The air cylinder above the crimper's rolls presses on their hinged carrier through a pinned joint. This piece is the fork on the cylinder's rod; one goes on each of 40 machines a year.

Datum is the axis of the 10 mm joint pin. Above it the rod, 30 mm thick, ends in a shoulder at 31 mm. From there an M16 x 1.5 stud 20 mm long points down. The rod's height must be adjustable and then lock.

The eye on the carrier is 11.2 mm thick and 24 mm wide, and stands 9 mm above the pin. It tilts by 9.3 degrees as the rolls open, and it needs 0.4 mm of play on each side, because the carrier is shimmed sideways. Below, a nut on the eye's shank begins 15.2 mm under the pin.

The rod pushes with up to 5.5 kN. Wet surroundings.

The load runs straight down from rod to pin, so the fork is a short block, 24 mm square. It starts as round C45 bar: the rod end is turned and threaded, then the flats and the slot are milled. Electroless nickel keeps off rust.

The slot is 12 mm wide, which gives the 11.2 mm eye its play. It ends 14 mm above the pin, out of reach of the tilting eye. Each cheek is 6 mm thick, and the pin presses on them with 5500/(2 x 6 x 10) = 46 N/mm².

The top lies 23 mm above the pin. That leaves 8 mm below the rod's shoulder for a lock nut, and 9 mm of full thread above the slot.

The bottom is 13.5 mm below the pin, with 4 mm bevels. At full tilt its lowest edge sinks to 14.6 mm and still clears the nut.

The part in build123d (millimetres):

```python
"""Clevis. Built about its pin."""

from build123d import *

FINE_PITCH = 1.5
POINT = 0.3  # a drill's point, in diameters
LOAD_THREAD = 16
CLEVIS_PIN_D = 10
CLEVIS_W, CLEVIS_GAP, CLEVIS_UP, CLEVIS_DOWN, CLEVIS_THROAT, CLEVIS_BEVEL = 24, 12, 23, 13.5, 14, 4
CLEVIS_TAPPED, CLEVIS_DRILLED = 14.5, 17
UP, DOWN = (0, 0, 1), (0, 0, -1)
RIGHT = (1, 0, 0)
AFT = (0, 1, 0)
ON_FACE = (Align.CENTER, Align.CENTER, Align.MIN)


def outline(plane, points):
    """A closed sketch through (u, v) corners; a third number rounds that corner."""
    with BuildSketch(plane) as sketch:
        Polygon(*[p[:2] for p in points], align=None)
        for u, v, radius in (p for p in points if len(p) == 3):
            fillet(sketch.vertices().sort_by_distance((u, v, 0))[0], radius)
    return sketch.sketch


def oblong(u0, u1, v0, v1, *radius):
    return [(u0, v0, *radius), (u1, v0, *radius), (u1, v1, *radius), (u0, v1, *radius)]


def along_y(points, y0, y1, mode=Mode.ADD):
    """Extrudes an (x, z) outline."""
    extrude(outline(Plane.XZ.offset(-y0), points), y1 - y0, dir=AFT, mode=mode)


def along_z(points, z0, z1, mode=Mode.ADD):
    """Extrudes an (x, y) outline."""
    extrude(outline(Plane.XY.offset(z0), points), z1 - z0, dir=UP, mode=mode)


def turn(profile, mode=Mode.ADD):
    """Revolves a profile of (diameter, z) corners about z; a third number chamfers that corner."""
    with BuildSketch(Plane.XZ) as sketch:
        Polygon(*[(p[0] / 2, p[1]) for p in profile], align=None)
        for d, z, size in (p for p in profile if len(p) == 3):
            chamfer(sketch.vertices().sort_by_distance((d / 2, z, 0))[0], size)
    revolve(sketch.sketch, Axis.Z, mode=mode)


def drill(places, way, d, depth, point=False):
    with Locations(*[Plane(p, z_dir=way) for p in places]):
        Cylinder(d / 2, depth, align=ON_FACE, mode=Mode.SUBTRACT)
        if point:
            with Locations((0, 0, depth)):
                Cone(d / 2, 0, POINT * d, align=ON_FACE, mode=Mode.SUBTRACT)


half = CLEVIS_W / 2
with BuildPart() as clevis:
    along_z(oblong(-half, half, -half, half), -CLEVIS_DOWN, CLEVIS_UP)
    chamfer(clevis.edges().filter_by(Axis.X).group_by(Axis.Z)[0], CLEVIS_BEVEL)
    turn([(0, -CLEVIS_DOWN), (1.5 * CLEVIS_W, -CLEVIS_DOWN), (1.5 * CLEVIS_W, CLEVIS_UP - 3), (CLEVIS_W - 1, CLEVIS_UP), (0, CLEVIS_UP)], Mode.INTERSECT)
    along_y(oblong(-CLEVIS_GAP / 2, CLEVIS_GAP / 2, -CLEVIS_DOWN, CLEVIS_THROAT), -half, half, Mode.SUBTRACT)
    drill([(-half, 0, 0)], RIGHT, CLEVIS_PIN_D, CLEVIS_W)
    drill([(0, 0, CLEVIS_UP)], DOWN, LOAD_THREAD, CLEVIS_TAPPED)
    drill([(0, 0, CLEVIS_UP)], DOWN, LOAD_THREAD - FINE_PITCH, CLEVIS_DRILLED)

result = clevis.part
```
